Two of these rings show the higher digits of a pipette's volume, each moved one digit by a pinion when the ring below completes a turn; the lower one must pass its own carry to the upper. They turn freely on a 9.4 mm sleeve in a bore of about 16 mm, stacked at 5.6 mm and pressed together with 1.3 N, and are read through an opening 5.2 mm wide. Both pinions, module 0.65 with eight teeth, turn 9.15 mm off the axis: measured down from a ring's upper end, the one that drives it has its teeth from 4.7 to 6.2 mm, and the one it drives from -0.9 to 0.6 mm, with every second tooth going on to 1.6 mm; the counter is autoclaved at 121 °C, and 20,000 rings are needed a year.

One shape serves both places, so one mould makes all 20,000; on the upper ring the carry teeth simply have nothing to drive. PVDF bears the autoclave, and the digits are pad-printed after a plasma treatment, since ink holds poorly on bare PVDF.

At the lower end is a gear of 20 teeth. A quarter turn of the pinion is two teeth, or 36°, which is one digit. At the upper end two teeth pass the carry on, and a 14.15 mm disc with one notch holds the next pinion still in between.

The drum between them takes what height is left, 2.9 mm. At 15.4 mm across, each digit gets π × 15.4 / 10 = 4.8 mm of its length, which suits the 5.2 mm opening.

A collar of 11.1 mm stands 0.15 mm beyond the gear. The stacked rings touch only there, close to the sleeve, so the spring's force causes little drag and the gear's teeth don't rub on the next ring. The bore runs 0.2 mm free on the sleeve.

CAD program (build123d, mm):

```python
"""Digit ring. z runs down from its upper end in use; the pinions lie toward -Y."""

import math
from build123d import *

PLAY = 0.2
SLEEVE_D = 9.4
RING_D = 15.4
RING_PITCH = 5.6
DRIVER_L, DISC_L, GEAR_L, RING_GAP = 0.9, 0.8, 0.85, 0.15
MODULE = 0.65
RING_TEETH = 20
DISC_D = 14.15
CUT = Mode.SUBTRACT


def spin(outline, mode=Mode.ADD, zero=0):
    """Revolves a closed outline of (station, diameter) corners about z."""
    return revolve(Face(Wire.make_polygon([(d / 2, 0, s - zero) for s, d in outline])), Axis.Z, mode=mode)


def solid(*corners):
    """Closes a run of corners on the axis."""
    return [(corners[0][0], 0), *corners, (corners[-1][0], 0)]


def level(z):
    return Plane.XY.offset(z)


def polar(r, degrees):
    return r * math.cos(math.radians(degrees)), r * math.sin(math.radians(degrees))


def tooth(teeth):
    """One involute tooth along x, 20 degrees, slightly short, with backlash."""
    pitch, pressure = MODULE * teeth / 2, math.radians(20)
    base, tip, root = pitch * math.cos(pressure), pitch + 0.85 * MODULE, pitch - 1.4 * MODULE
    half = lambda r: math.degrees((math.pi * MODULE / 2 - 0.08) / (2 * pitch) + math.tan(pressure) - pressure - math.tan(a := math.acos(base / r)) + a)
    flanks = [[polar(r, side * half(r)) for r in (base, (base + tip) / 2, tip)] for side in (-1, 1)]
    feet = [polar(root, side * half(base)) for side in (-1, 1)]
    return Face(Wire([Edge.make_line(feet[0], flanks[0][0]), Edge.make_three_point_arc(*flanks[0]), Edge.make_line(flanks[0][2], flanks[1][2]),
                      Edge.make_three_point_arc(*flanks[1][::-1]), Edge.make_line(flanks[1][0], feet[1]), Edge.make_line(feet[1], feet[0])]))


def counter_ring(length):
    """Hub, locking disc and drum, with the two carry teeth just past the pinion."""
    step, root, drum = 360 / RING_TEETH, MODULE * (RING_TEETH - 2.5), DRIVER_L + DISC_L
    notch = -90 - step
    with BuildPart() as ring:
        with BuildSketch(level(DRIVER_L)):
            Circle(DISC_D / 2)
            Polygon((0, 0), polar(9, notch - step / 2), polar(9, notch + step / 2), align=None, mode=CUT)
        extrude(amount=DISC_L)
        with BuildSketch():
            Circle(root / 2)
            with PolarLocations(0, 2, notch - step / 2, 2 * step):
                add(tooth(RING_TEETH))
        extrude(amount=drum)
        spin(solid((drum, RING_D), (length, RING_D - 0.1)))
    return ring.part


drum_end, length = RING_PITCH - RING_GAP - GEAR_L, RING_PITCH
drum = counter_ring(drum_end)
with BuildPart() as ring:
    add(drum)
    with BuildSketch(level(drum_end)):
        Circle(MODULE * (RING_TEETH - 2.5) / 2)
        with PolarLocations(0, RING_TEETH, 180 / RING_TEETH):
            add(tooth(RING_TEETH))
    extrude(amount=GEAR_L)
    spin(solid((drum_end, SLEEVE_D + 1.7), (length, SLEEVE_D + 1.7)))  # thrust collar
    spin(solid((0, SLEEVE_D + PLAY + 0.05), (DRIVER_L + DISC_L, SLEEVE_D + PLAY), (length, SLEEVE_D + PLAY + 0.08)), CUT)

result = ring.part
```
